A beacon mast on a buoy needs holding at mid-height from the nearest post of the welded aluminium frame. Design the piece between them.

Datum: the mast's axis, x outboard, y rearward, and z = 0 at the underside of the mast's clamp.
- The post is 20 mm square tube, upright, centred at x = -90, y = -211.
- The clamp sits on your part from x = -70 outward to the mast. Its two M5 screws are at x = -60 and x = -24, both at y = 2.
- A positioning antenna, a 46 mm dome on an M12 stud 15 mm long, stands at x = -51, y = -50 and needs a level seat with its nut beneath.

When a boat knocks the lamp, the mast pushes on the clamp with 340 N in any level direction, 7.5 mm above z = 0. Rain and sun; 100 a year.

A push from the side is a bad case: 340 N acts 201 mm behind the post's rear face, so 68 N m bends the part in its own plane. A flat plate on its back is stiff that way. I use 6 mm 5052, laser-cut. Where it meets the post it is 43.5 mm wide, which gives 68,000 / 1,890 = 36 MPa.

A push to the rear gives 30 MPa at the same place: 340 N x 83 mm = 28 N m in the plate's plane makes 15 MPa, 340 N x 10.5 mm = 3.6 N m across its thickness makes 3,570 / 261 = 14 MPa, and the pull itself 1 MPa. The worst push is a slanting one, rearward and inboard, with √(36² + 30²) = 47 MPa. Beside the weld 5052 softens to a yield of 65 MPa at least, so the plate holds.

A butt weld on one face would take that moment badly. So the plate ends in a fork with a 20.4 mm slot, whose prongs run the full depth of the post. It is welded to three faces and coated with the frame.

Towards the mast the plate widens to 55 mm, to seat the clamp's foot on its two 5.5 mm holes. The antenna gets a 12.2 mm hole in the same level surface, and 6 mm of plate leaves 9 mm of its stud for the nut. Corners are rounded to 4 mm.

The model, in build123d:

```python
"""Mast brace. Lies level from the right rear post to the mast, and carries the clamp and the GNSS antenna. Here z = 0 is the plate's underside, 6 mm below the underside of the clamp."""

from build123d import *

FLOAT_HALF = 360
TUBE = 20
BAR_Y = FLOAT_HALF - 30
ANGLE_T = 3
TRAY_W, TRAY_L = 246, 2 * BAR_Y + TUBE
POST_X, FRONT_POST_Y = (TRAY_W - TUBE) / 2 - ANGLE_T, (TUBE - TRAY_L) / 2 + ANGLE_T
POST_PITCH = 466  # from the frame's front posts to its rear ones
REAR_POST_Y = FRONT_POST_Y + POST_PITCH
REAR_POST_BACK = REAR_POST_Y + TUBE / 2
MAST_X = 200
MAST_Y = TRAY_L / 2 + TUBE / 2
CLAMP_R = 10
CLAMP_FOOT = 70
CLAMP_SCREWS = (-60, -24)
CLAMP_JAWS = 12
CLAMP_SCREW_Y = (CLAMP_R - CLAMP_JAWS / 2) / 2
BRACE_T, BRACE_END, BRACE_LIP = 6, -15, 14  # the plate from the right rear post to the clamp; its end counts from the mast
BRACE_PRONG, BRACE_FORK = 8, TUBE + 0.4  # its inner prong, and the slot that takes the post
DOME_AT = (149, MAST_Y - 50)
GLAND_HOLE = 12.2
CLEAR = {3: 3.4, 4: 4.5, 5: 5.5, 6: 6.6, 8: 9}
UP = (0, 0, 1)


def brace_plan():
    """x and y count from the mast; the fork is welded to three faces of the post, so that it takes a knock from the side too."""
    x, y = POST_X - MAST_X, REAR_POST_BACK - MAST_Y
    with BuildSketch() as plan:
        Polygon((x - TUBE / 2 - BRACE_PRONG, y - TUBE), (x + TUBE / 2 + BRACE_LIP, y - TUBE), (BRACE_END, -CLAMP_R), (BRACE_END, CLAMP_R + CLAMP_SCREW_Y), (-CLAMP_FOOT, CLAMP_R + CLAMP_SCREW_Y), align=None)
        fillet(plan.vertices(), 4)
        with Locations((x, y - TUBE)):
            Rectangle(BRACE_FORK, 2 * TUBE, mode=Mode.SUBTRACT)
        with Locations(*[(at, CLAMP_SCREW_Y) for at in CLAMP_SCREWS]):
            Circle(CLEAR[5] / 2, mode=Mode.SUBTRACT)
        with Locations((DOME_AT[0] - MAST_X, DOME_AT[1] - MAST_Y)):
            Circle(GLAND_HOLE / 2, mode=Mode.SUBTRACT)
    return plan.sketch


with BuildPart() as part:
    extrude(brace_plan(), amount=BRACE_T, dir=UP)

result = part.part
```
